- One sheet of one tooth in a twelve-tooth motor stator; 88 sheets make a 44 mm stack. The rotor's sheets come off the same 0.5 mm strip.
- Each tooth is wound alone with 55 turns of 0.53 mm wire, over 0.25 mm film, and then closed into a ring.
- Closed ring: 55.1 mm outside, in a frame that squeezes it by 0.1 mm; bore 30.4 mm round a 29.5 mm rotor.
- Flux 0.29 mWb a tooth, at 200 Hz at rated speed.
- A plastic insulator on each stack end has a 1.1 mm peg, 25.1 mm from the axis.
- The winding machine must hold the tooth from outside; a 2 mm dowel later keys one tooth to the frame.
- About 106 million a year.

At 106 million a year the sheet has to fall finished from a press: pierced and blanked in one stroke from M400-50A coated with bonding varnish, which later glues the stack.

The tooth is 4.5 mm wide and carries 0.00029 / (0.0045 x 0.044) = 1.46 T. The yoke takes half of that flux each way when the tooth peaks. A joint carries most when its two teeth have equal and opposite flux: 0.58 of a tooth's peak, so the yoke's 2.5 mm there see 0.58 x 0.00029 / (0.0025 x 0.044) = 1.5 T, about as much as the tooth. The slot runs from 16.2 to 24.2 mm from the axis. A shoe 6.2 mm wide holds the coil and leaves about 1.9 mm between neighbours at the bore; no nozzle has to pass there.

A round tongue of 0.6 mm radius on one side enters a groove with 0.02 mm of play on the next tooth, so that the ring lines up as the frame squeezes it. The back has a notch 2.4 wide and 0.8 deep for the winder's grip and the dowel. A 1.2 mm hole takes the insulator's peg.

The part in FreeCAD (millimetres):

```python
"""Stator lamination."""

import math
import FreeCAD as App
import Part
from FreeCAD import Vector

STATOR_D = 55
TEETH = 12
TOOTH_PITCH = 360 / TEETH
SHEET_T = 0.5
SHRINK_FIT = 0.1  # leaves 0.03 or more with the frame at 100 C
STATOR_BORE_D, TOOTH_W, SHOE_W = 30.4, 4.5, 6.2
SLOT_FROM, SLOT_TO, SLOT_CORNER_R = 16.2, 24.2, 0.4  # from the axis, along the tooth
TONGUE_AT, TONGUE_R, TONGUE_PLAY = 26.2, 0.6, 0.02
BACK_NOTCH_W, BACK_NOTCH_DEPTH = 2.4, 0.8
PEG_AT = 25.1
PEG_HOLE_D = 1.2


def polar(radius, angle):
    return Vector(radius * math.cos(math.radians(angle)), radius * math.sin(math.radians(angle)), 0)


def arc(start, middle, end):
    return Part.Arc(start, middle, end).toShape()


def tooth_outline():
    """Shoe, tooth and a twelfth of the yoke, with a tongue on one side and a groove on the other."""
    outer = (STATOR_D + SHRINK_FIT) / 2
    bore = STATOR_BORE_D / 2
    side = TOOTH_PITCH / 2
    groove_r = TONGUE_R + TONGUE_PLAY
    bore_x = math.sqrt(bore**2 - (SHOE_W / 2) ** 2)
    yoke_y = SLOT_TO * math.tan(math.radians(side))
    notch_x = math.sqrt(outer**2 - (BACK_NOTCH_W / 2) ** 2)
    notch_bottom = outer - BACK_NOTCH_DEPTH

    groove_side = Part.makePolygon([
        Vector(bore_x, -SHOE_W / 2, 0),
        Vector(SLOT_FROM, -SHOE_W / 2, 0),
        Vector(SLOT_FROM, -TOOTH_W / 2, 0),
        Vector(SLOT_TO, -TOOTH_W / 2, 0),
        Vector(SLOT_TO, -yoke_y, 0),
        polar(TONGUE_AT - groove_r, -side),
    ])
    groove = arc(
        polar(TONGUE_AT - groove_r, -side),
        polar(TONGUE_AT, -side) + polar(groove_r, 90 - side),
        polar(TONGUE_AT + groove_r, -side),
    )
    # the winder grips the tooth here
    notch = Part.makePolygon([
        Vector(notch_x, -BACK_NOTCH_W / 2, 0),
        Vector(notch_bottom, -BACK_NOTCH_W / 2, 0),
        Vector(notch_bottom, BACK_NOTCH_W / 2, 0),
        Vector(notch_x, BACK_NOTCH_W / 2, 0),
    ])
    tongue = arc(
        polar(TONGUE_AT + TONGUE_R, side),
        polar(TONGUE_AT, side) + polar(TONGUE_R, 90 + side),
        polar(TONGUE_AT - TONGUE_R, side),
    )
    tongue_side = Part.makePolygon([
        polar(TONGUE_AT - TONGUE_R, side),
        Vector(SLOT_TO, yoke_y, 0),
        Vector(SLOT_TO, TOOTH_W / 2, 0),
        Vector(SLOT_FROM, TOOTH_W / 2, 0),
        Vector(SLOT_FROM, SHOE_W / 2, 0),
        Vector(bore_x, SHOE_W / 2, 0),
    ])

    edges = groove_side.Edges + [
        groove,
        Part.makeLine(polar(TONGUE_AT + groove_r, -side), polar(outer, -side)),
        arc(polar(outer, -side), polar(outer, -side / 2), Vector(notch_x, -BACK_NOTCH_W / 2, 0)),
    ]
    edges += notch.Edges + [
        arc(Vector(notch_x, BACK_NOTCH_W / 2, 0), polar(outer, side / 2), polar(outer, side)),
        Part.makeLine(polar(outer, side), polar(TONGUE_AT + TONGUE_R, side)),
        tongue,
    ]
    edges += tongue_side.Edges + [
        arc(Vector(bore_x, SHOE_W / 2, 0), Vector(bore, 0, 0), Vector(bore_x, -SHOE_W / 2, 0)),
    ]
    return Part.Face(Part.Wire(edges))


lamination = tooth_outline().extrude(Vector(0, 0, SHEET_T))

# corners of the shoe, the slots and the bottom of the back notch
notch_bottom = (STATOR_D + SHRINK_FIT) / 2 - BACK_NOTCH_DEPTH
corners = [
    e for e in lamination.Edges
    if e.BoundBox.ZLength > SHEET_T / 2
    and abs(e.CenterOfMass.y) < SHOE_W / 2 + 0.01
    and e.CenterOfMass.x < notch_bottom + 0.01
]
lamination = lamination.makeFillet(SLOT_CORNER_R, corners)

peg_hole = Part.makeCylinder(PEG_HOLE_D / 2, SHEET_T + 2, Vector(PEG_AT, 0, -1))
result = lamination.cut(peg_hole)
Part.show(result)
```
